- Job: carries the flight electronics of a spray drone in the middle of its body, and lifts off for access to the power board below.
- Datum: body centre, x toward the nose.
- It lies in a regular twelve-sided opening, 160.4 mm across flats, with a corner on the x axis. Its top should be flush with the surrounding 2 mm plate.
- Six posts with M3 threads support it from below, 75 mm from the centre, at 0, 60, 120, 180, 240 and 300 degrees.
- On top: a controller of 72 x 46 mm at the centre, and two modules of 50 x 30 mm at y = ±46. All are held by adhesive, 156 g together.
- Leads of up to 5 mm come up from the board near x = ±52, within 15 mm of the x axis.
- Motor vibration; a dry space under a cover.
- 2,000 a year.

The load is only 156 g, so the surrounding plate sets the thickness: 2 mm keeps the two flush. I use the same 7075-T6 sheet and rout it, which needs no tool of its own.

The outline is a twelve-sided figure with corners 82 mm from the centre, rounded to 5 mm. That leaves a 1 mm gap all round, so the plate drops in without fitting.

Six 3.4 mm holes on the 75 mm radius take the M3 screws. They lie near corners, where about 5 mm of metal remains outside each hole.

Two windows of 12 x 36 mm at x = ±52 pass the leads. They start 10 mm outside the controller's ends and miss both modules. Their 4 mm corner radii suit the router's cutter, but they don't protect the leads. Left bare, the rims would be square edges only 3.5 mm from a centred 5 mm lead, and vibration could rub its insulation through. So I have both rims deburred and lined with castellated nylon edging for 2 mm sheet, at most 2 mm thick inside the window; that leaves 8 mm for the leads. Each window takes about 90 mm of edging, glued on so that vibration can't work it off.

The part in CadQuery (millimetres):

```python
"""Centre plate."""

import cadquery as cq

CLEAR = {3: 3.4, 4: 4.5, 6: 6.6}
PLATE_T = 2
HATCH_R = 82
POST_R = 75
HATCH_SLOTS, HATCH_SLOT = [(-52, 0), (52, 0)], (12, 36)  # before the rims are lined with nylon edging, at most 2 mm thick

w, h = HATCH_SLOT

windows = (
    cq.Workplane("XY")
    .pushPoints(HATCH_SLOTS)
    .rect(w, h)
    .extrude(PLATE_T)
    .edges("|Z")
    .fillet(4)
)

result = (
    cq.Workplane("XY")
    .polygon(12, 2 * HATCH_R)
    .extrude(PLATE_T)
    .edges("|Z")
    .fillet(5)
    .faces(">Z")
    .workplane(origin=(0, 0, PLATE_T))
    .polarArray(POST_R, 0, 360, 6)
    .hole(CLEAR[3])
    .cut(windows)
)
```
